All lines of a robot arm enter through one removable plate on the roof of its base housing. Origin: the first joint's axis, seen from above, in mm.

- Housing: M4 threads at x −38 and 44, y ±58, round a hatch 96 × 104 centred at x 3. The flat roof ends at x −51 and y ±67.
- Main connector at (4, 29): needs a 60 × 35 window and four M4 through-screws on 83 × 32. Its insert is held from behind by two M3 screws at x ±35 from its centre.
- Three M12 air unions at (−28, −11), (−7, −11) and (14, −11).
- Ten-pole socket Ø16 at (−7, −36), with M3 screws on 17 × 17.
- M4 earth stud at (29, −40).
- Plugs are changed at every move to a new site; there is no room for loose nuts behind the M3 screws.
- Yearly need: 600.

With its hole positions given, what remains is a sheet that holds threads and is cheap to cut. I use 3 mm DC01 steel, cut by laser, tapped and painted. The six threads are masked from the paint, and so is a circle of 12 mm round the earth stud's hole on the underside: the earth lug lies there and needs bare steel, or the plate is not safely earthed. Three millimetres give an M3 thread six turns, so the insert and the socket screw straight into the plate and need no nuts.

The outline is 102 × 128 mm with 6 mm corners. It covers the hatch by at least 3 mm along the sides and 12 mm at the ends, stays on the flat roof, and leaves 10 mm from the centres of the corner screws to the long edges.

Holes for the unions and the socket are 0.3 mm over their threads or bodies. M4 holes are 4.5 mm. The window is cut with 2 mm corners; between it and each M3 thread of the insert 3.5 mm of steel remains. Everything is flat and goes through in one laser program, followed by six tapped holes.

The part in CadQuery (millimetres):

```python
"""Connector plate."""

import math
import cadquery as cq

THREAD = {3: (0.5, 2.5, 3.4), 4: (0.7, 3.3, 4.5), 5: (0.8, 4.2, 5.5), 6: (1, 5, 6.6), 8: (1.25, 6.8, 9), 10: (1.5, 8.5, 11)}  # pitch, tap drill, clearance hole
PANEL_T = 3


def circle_of(pcd, count, start=0):
    """Places on a bolt circle."""
    turns = [math.radians(start + 360 * k / count) for k in range(count)]
    return [(pcd / 2 * math.cos(t), pcd / 2 * math.sin(t)) for t in turns]


def corners(dx, dy, x=0, y=0):
    """The four places of a dx by dy pattern about (x, y)."""
    return [(x + i * dx / 2, y + j * dy / 2) for i, j in ((-1, -1), (1, -1), (1, 1), (-1, 1))]


def shifted(places, x, y=0):
    return [(u + x, v + y) for u, v in places]


def oblong(length, width, r, x=0, y=0):
    """A panel-thick block with rounded corners, centred on (x, y)."""
    return cq.Workplane("XY").center(x, y).rect(length, width).extrude(PANEL_T).edges("|Z").fillet(r)


PANEL_X = 3
PANEL_L = 102
PANEL_W = 128
PANEL_SCREWS = corners(82, 116, PANEL_X)
MAIN_AT = (4, 29)
MAIN_CUT = (60, 35)
PANEL = oblong(PANEL_L, PANEL_W, 6, PANEL_X)
MAIN_WINDOW = oblong(*MAIN_CUT, 2, *MAIN_AT)
MAIN_SCREWS = corners(83, 32)
INSERT_SCREWS = circle_of(70, 2)
BASE_UNIONS = [(-28 + 21 * k, -11) for k in range(3)]
BASE_SOCKET, PLATE_EARTH = (-7, -36), (29, -40)
UNION_D = 12
USER_D = 16
USER_SCREWS = corners(17, 17)


def clear(m):
    return THREAD[m][2]


def panel_hole(d):
    return d + 0.3


plate = (
    PANEL.cut(MAIN_WINDOW)
    .faces(">Z")
    .workplane(origin=(0, 0, 0))
    .pushPoints([*PANEL_SCREWS, *shifted(MAIN_SCREWS, *MAIN_AT), PLATE_EARTH])
    .hole(clear(4))
    .pushPoints(shifted(INSERT_SCREWS, *MAIN_AT))
    .hole(3)
    .pushPoints(BASE_UNIONS)
    .hole(panel_hole(UNION_D))
    .pushPoints([BASE_SOCKET])
    .hole(panel_hole(USER_D))
    .pushPoints(shifted(USER_SCREWS, *BASE_SOCKET))
    .hole(3)
)

result = plate
```
